A carbon brush slides in a brass guide with a rectangular way of 10.12 x 6.42 mm. This part closes the way's outer end and passes the current from the brush's copper braid to the guide.

- The guide's end face is 13.6 mm across. A screw cap holds the part down on it, but the current must not depend on how tight the cap is.
- Braid: 1.4 mm thick, fixed at the centre.
- The brush spring, 5.8 mm across, pushes against the part from inside with 2.5 N.
- A new brush's back lies 10 mm inside the end face.
- 7.5 A lasting, 34 A peak; about 135 °C.
- It comes out with the brush at each change.
- 4,000 a year.

The current needs its own spring force, so the part is a cross of 0.5 mm spring-hard phosphor bronze. Two arms, 6 mm wide and 12 long overall, lie on the guide's end under the cap. Two ears, 4 mm wide, bend down into the way and press on its short walls.

When free, each ear's rounded knee stands 0.22 mm past its wall, and I estimate 7 N of pressure from that. The knees are 6.3 mm deep. Below them the tips turn inward by 25 degrees, so the part slides in and out by hand, and they end about 1.6 mm short of a new brush. The spring fits between the ears.

A 1.6 mm hole takes the braid. The blank is laser-cut, the ears are formed, and the part is tinned for solder and contact.

The part in CadQuery (millimetres):

```python
"""End contact. A cross of spring strip: two ears press on the walls of the guide's way and carry the current; the cap holds its two arms on the guide's end (z = 0)."""

from math import cos, radians, sin
import cadquery as cq

BRUSH_W = 10
BRUSH_PLAY = 0.12
CONTACT_T, CONTACT_W, CONTACT_L, CONTACT_EAR_W, CONTACT_EAR_L = 0.5, 6, 12, 4, 6.5
CONTACT_SPAN, CONTACT_BEND_R, CONTACT_TIP_L, CONTACT_TIP_ANGLE = 9.2, 1, 2, 25
CONTACT_PRESS = 0.25  # each ear's knee, if sharp, would stand this far into the guide's wall when free; rounded, it stands 0.22 in and presses with about 7 N
BRAID_D = 1.4


def polar(r, angle):
    return r * cos(radians(angle)), r * sin(radians(angle))


def ear_corners():
    """(x, z) along the middle of the end contact's strip: its centre, an ear's root, its knee and its tip."""
    middle = CONTACT_T / 2
    knee = ((BRUSH_W + BRUSH_PLAY) / 2 + CONTACT_PRESS - middle, -CONTACT_EAR_L)
    inward, down = polar(CONTACT_TIP_L, 270 - CONTACT_TIP_ANGLE)
    return [(0, middle), (CONTACT_SPAN / 2 - middle, middle), knee, (knee[0] + inward, knee[1] + down)]


ear = ear_corners()[1:]
points = [cq.Vector(x, 0, z) for x, z in [(-x, z) for x, z in reversed(ear)] + ear]
path = cq.Wire.makePolygon(points).fillet(CONTACT_BEND_R + CONTACT_T / 2)
ears = (
    cq.Workplane(cq.Plane(origin=points[0], xDir=(0, 1, 0), normal=points[1] - points[0]))
    .rect(CONTACT_EAR_W, CONTACT_T)
    .sweep(cq.Workplane(obj=path))
)

contact = (
    cq.Workplane("XY")
    .box(CONTACT_W, CONTACT_L, CONTACT_T, centered=(True, True, False))
    .edges("|Z")
    .fillet(1)
    .union(ears)
    .faces(">Z")
    .workplane(origin=(0, 0, 0))
    .hole(BRAID_D + 0.2)
)

result = contact
```
